Two of these housings, closed face to face, hold the sprung contacts that join two busbar lengths. Measure from the joint's middle, on the blades' plane.

Four copper blades enter from above and four from below, 25 mm deep, 4 mm thick, at 27 mm pitch. Hot, their tips come within 3.4 mm of the middle. A jaw, 25 mm deep and 62 mm high, lies on each flank. Two U-springs per pole, 13 mm wide, centred 8 mm up and down, reach 15 mm from the plane. Without blades, the jaws' flats must stay at least 4 mm apart.

M6 nuts, 12 × 15 × 6 mm, sit 52 mm to either side, 55 mm up and, in front, also down. They mustn't turn, and are drawn against steel walls 24.9 mm from the plane. Between those walls the sleeve lies at 29.5 mm.

Keep within 66 mm up and down and, at the middle, 68.9 mm sideways. 690 V, 8 kV impulse, about 90 °C; a short circuit pushes each pole sideways with 110 N. We need 24,000 a year.

Live jaws at about 90 °C call for a stiff, flame-retardant insulator, so this is injection-moulded in glass-filled PBT. One mould makes both halves: with one turned about the vertical, the screw boss and dowel on its left lug line up with the other's holes.

Barriers, 1.6 mm at their free edges, part four cells. These are 64 mm high, and 15.5 mm deep to clear the springs by 0.5 mm. Ribs on the floor carry the jaws' edges and place the springs.

Two cells have a spacer, 4.75 mm wide at its root, that keeps empty jaws apart. It is at most 1.6 mm thick and stands in the 6.8 mm between hot blade tips. Its nose reaches 10 mm past the parting face, so sprung jaws can be pressed over it; each half is loaded with two poles.

The end walls lean 3°, so the mould's core shuts off the blade slots without slides. Four hollow legs have nut pockets with 0.3 mm play; two stay empty behind. A nut drawn up to the steel still has 5.5 mm of its thickness in the pocket.

The model, in build123d:

```python
"""Joint insulator."""

from math import cos, radians, sin, tan
from build123d import *

WIDTH, DEPTH = 146, 54
END_BACK = 68  # from a joint's middle to the casing's end
POLES, POLE_PITCH = 4, 27
POLE_X = [(k - (POLES - 1) / 2) * POLE_PITCH for k in range(POLES)]
SIDES = (-1, 1)
WALL, RIB = 2, 1.6  # glass-filled mouldings
DRAFT, RIB_DRAFT, SHUT_OFF = 1, 0.6, 3
PLAY, CLEAR = 0.2, 1  # round what is guided, and round what only passes
SMALL_R, ROOT_R = 1, 0.5  # in the corners of pockets, and at the roots of ribs
CELL_R, FLOOR_R = 1.5, 0.8  # the same in deep cells with full walls
TIGHT_R = 0.4  # at roots beside an edge or a slot
CASING_T = 0.6
FACE_Y = DEPTH / 2
INSIDE_Y = FACE_Y - CASING_T
SPIGOT_T = 1.5
BOLT_X, BOLT_BACK = 52, 55  # from the joint's middle
BOLT_HOLE = 6.6
SEAL_GAP = 2.5  # from casing to sleeve
COLLAR_LIP = 2
BAR_T = 4
BLADE_W = 25
SLOT_W = BAR_T + 0.3
SLEEVE_T = 0.8
SLEEVE_Y = FACE_Y + SEAL_GAP + SLEEVE_T
NUT_W = 12
NUT_H = 15
NUT_T = 6
NUT_PLAY = 0.3
BLOCK_W, BLOCK_H, BLOCK_Y, JAW_CELL_L = 120, 69, 17.5, 64  # joint insulator
JAW_RIBS, JAW_RIB_W, LEAD_IN = 3, 12, 15
WEDGE_Y, WEDGE_NOSE, WEDGE_TIP = 10, 5, 1.6  # the spacer between two jaws reaches past the springs' waist and ends in a nose
LEG_END, LEG_LEAD = END_BACK - COLLAR_LIP - CLEAR, 1.6
POCKET_Y = INSIDE_Y - SPIGOT_T - CLEAR / 2
NUT_TRAVEL = SPIGOT_T + CLEAR
NUT_SEAT_Y = INSIDE_Y - NUT_TRAVEL - NUT_T
SCREW_X, SCREW_LUG_T, BOSS_D, BOSS_H = 64.2, 3, 7, 11
DOWEL_Z, DOWEL_D = -7, 2.5
SCREW_PILOT = 2.6
SCREW_HOLE = 3.2
JAW_T = 1.8
JAW_R = 2
JAW_LIFT = 0.8  # the blades lift each jaw so far off its spacer, and take the springs' whole force
JAW_FLAT, JAW_CONTACT, JAW_SLOPE, JAW_FLARE = 16, 24, 9, 22  # from the joint's middle
CLIP_Z = 8


def slope(angle):
    return tan(radians(angle))


def crest(radius, before, after):
    """How far a rounded V stands back from its sharp corner."""
    return radius * (slope((before + after) / 2) * sin(radians(before)) - 1 + cos(radians(before)))


JAW_CORNER_X = (BAR_T + JAW_T) / 2 - crest(JAW_R + JAW_T / 2, JAW_SLOPE, JAW_FLARE)
JAW_FLAT_X = JAW_CORNER_X + (JAW_CONTACT - JAW_FLAT) * slope(JAW_SLOPE)


def front(level=0):
    """An upright plane, so far toward the front."""
    return Plane.XZ.offset(level)


def both_sides(points):
    """The right half of an outline, followed by its left half."""
    return [*points, *[(-x, y) for x, y in reversed(points)]]


def roots(part, floor):
    """The inside edges along which walls and ribs rise from that plane."""
    heights = [(face, floor.to_local_coords(face.center()).Z) for face in part.faces()]
    walls = {edge for face, z in heights if z > 0.01 for edge in face.edges()}
    return [edge for face, z in heights if abs(z) < 0.01 and face.normal_at().dot(floor.z_dir) > 0.99 for edge in face.edges() if edge in walls]


FROM_LEFT = (Align.MIN, Align.CENTER)

# One of two like halves: four cells for the jaws, and four legs with pockets for the nuts
floor, edge = BLOCK_Y - WALL, BLADE_W / 2 + PLAY
leg_w, hollow_l = BLOCK_W - 2 * BOLT_X, LEG_END - JAW_CELL_L / 2 - 2 * WALL
with BuildPart() as half:
    with BuildSketch(front()):
        with GridLocations(2 * BOLT_X, 0, 2, 1):
            RectangleRounded(leg_w, 2 * LEG_END, WALL + SMALL_R)
    extrude(amount=POCKET_Y, taper=RIB_DRAFT)
    with BuildSketch(Plane.YZ):  # lead-ins for the steel walls' edges
        Polygon((-POCKET_Y, LEG_END - LEG_LEAD), (LEG_LEAD - POCKET_Y, LEG_END), (-POCKET_Y, LEG_END), align=None)
        mirror(about=Plane.XZ)
    extrude(amount=BLOCK_W, both=True, mode=Mode.SUBTRACT)
    with BuildSketch(front(BLOCK_Y)):
        Rectangle(WIDTH, 2 * (BOLT_BACK - WALL) - NUT_H)
    extrude(amount=POCKET_Y - BLOCK_Y, taper=-DRAFT, mode=Mode.SUBTRACT)
    with BuildSketch(front()):
        Rectangle(2 * BOLT_X, BLOCK_H)
    extrude(amount=BLOCK_Y, taper=SHUT_OFF)
    fillet(half.edges(Select.LAST).filter_by(lambda e: abs(e.center().Z) < BLOCK_H / 2 and -BLOCK_Y + WALL < e.center().Y < -WALL), TIGHT_R)
    with BuildSketch(front()):  # side lugs: a boss and a dowel on the left, their holes on the right
        with Locations(*[(s * (SCREW_X - SMALL_R), DOWEL_Z / 2) for s in SIDES]):
            RectangleRounded(BOSS_D + 2 * SMALL_R, BOSS_D + CLEAR - DOWEL_Z, SMALL_R)
    extrude(amount=SCREW_LUG_T)
    with BuildSketch(front(SCREW_LUG_T)):
        with Locations((-SCREW_X, 0)):
            Circle((BOSS_D - CLEAR) / 2)
            Rectangle(SCREW_X - (BLOCK_W - WALL) / 2, RIB, align=FROM_LEFT)
    extrude(amount=BOSS_H - SCREW_LUG_T, taper=DRAFT)
    fillet(roots(half, front(SCREW_LUG_T)), TIGHT_R)
    with BuildSketch(front(BLOCK_Y)):  # fins that centre it in the sleeve
        with GridLocations(2 * POLE_PITCH, 0, 2, 1):
            SlotOverall(JAW_CELL_L, RIB, 90)
    extrude(amount=SLEEVE_Y - SLEEVE_T - PLAY - BLOCK_Y, taper=RIB_DRAFT)
    with BuildSketch(front()) as cells:
        Rectangle(BLOCK_W - 2 * WALL, JAW_CELL_L)
        with GridLocations(POLE_PITCH, 0, POLES - 1, 1):
            Rectangle(RIB, JAW_CELL_L, mode=Mode.SUBTRACT)
        with GridLocations(2 * BOLT_X, JAW_CELL_L + 2 * WALL + hollow_l, 2, 2):
            Rectangle(leg_w - 2 * WALL, hollow_l)
        fillet(cells.vertices(), CELL_R)
    extrude(amount=floor, taper=RIB_DRAFT, mode=Mode.SUBTRACT)
    with BuildSketch(front(floor)):  # ribs that carry the jaws' edges and place the springs
        with GridLocations(POLE_PITCH, 2 * CLIP_Z, POLES, JAW_RIBS):
            SlotOverall(JAW_RIB_W, RIB)
    extrude(amount=edge - floor)
    fillet(roots(half, -front(floor)) + roots(half, front(BLOCK_Y)), FLOOR_R)
    for x in POLE_X[POLES // 2:]:  # spacers that keep empty jaws apart: each half is loaded with two poles, and closing spreads nothing
        with BuildSketch(front(edge)):
            with Locations((x, 0)):
                Rectangle(2 * (JAW_FLAT_X - JAW_LIFT) - JAW_T, RIB)
        stem = extrude(amount=WEDGE_NOSE - WEDGE_Y - edge, taper=RIB_DRAFT)
        with BuildSketch(front(-WEDGE_Y), mode=Mode.PRIVATE) as nose:
            with Locations((x, 0)):
                Rectangle(WEDGE_TIP, RIB - 2 * (edge + WEDGE_Y) * slope(RIB_DRAFT))
        loft([stem.faces().sort_by(Axis.Y)[-1], nose.sketch.face()], ruled=True)
    for s in SIDES:  # blade slots with lead-ins, which clear a blade's edge by 1 mm
        with BuildSketch(Plane.XY.offset(s * (JAW_CELL_L / 2 - PLAY))) as slots:
            with GridLocations(POLE_PITCH, 0, POLES, 1):
                Polygon(*both_sides([(SLOT_W / 2, -BLADE_W / 2 - CLEAR), (SLOT_W / 2 + PLAY, CLEAR)]), align=None)
            fillet(slots.vertices(), ROOT_R)
        extrude(amount=s * ((BLOCK_H - JAW_CELL_L) / 2 + 2 * PLAY), taper=-LEAD_IN, mode=Mode.SUBTRACT)
    with BuildSketch(front(NUT_SEAT_Y)):  # nut pockets
        with GridLocations(2 * BOLT_X, 2 * BOLT_BACK, 2, 2):
            RectangleRounded(NUT_W + 2 * NUT_PLAY, NUT_H + 2 * NUT_PLAY, CELL_R)
    extrude(amount=POCKET_Y - NUT_SEAT_Y, taper=-RIB_DRAFT, mode=Mode.SUBTRACT)
    fillet(half.edges(Select.LAST).group_by(Axis.Y)[-1], ROOT_R)
    with BuildSketch(front(floor)):
        with GridLocations(2 * BOLT_X, 2 * BOLT_BACK, 2, 2):
            Circle(BOLT_HOLE / 2 + PLAY)
    extrude(amount=NUT_SEAT_Y - floor, mode=Mode.SUBTRACT)
    with BuildSketch(front()):
        with Locations((-SCREW_X, DOWEL_Z)):
            Circle(DOWEL_D / 2)
    extrude(amount=-WALL, taper=3 * DRAFT)
    with BuildSketch(front()):
        for place, hole in (((-SCREW_X, 0), SCREW_PILOT), ((SCREW_X, 0), SCREW_HOLE), ((SCREW_X, DOWEL_Z), DOWEL_D + PLAY)):
            with Locations(place):
                Circle(hole / 2)
    extrude(amount=BOSS_H, taper=RIB_DRAFT, mode=Mode.SUBTRACT)

result = half.part
```
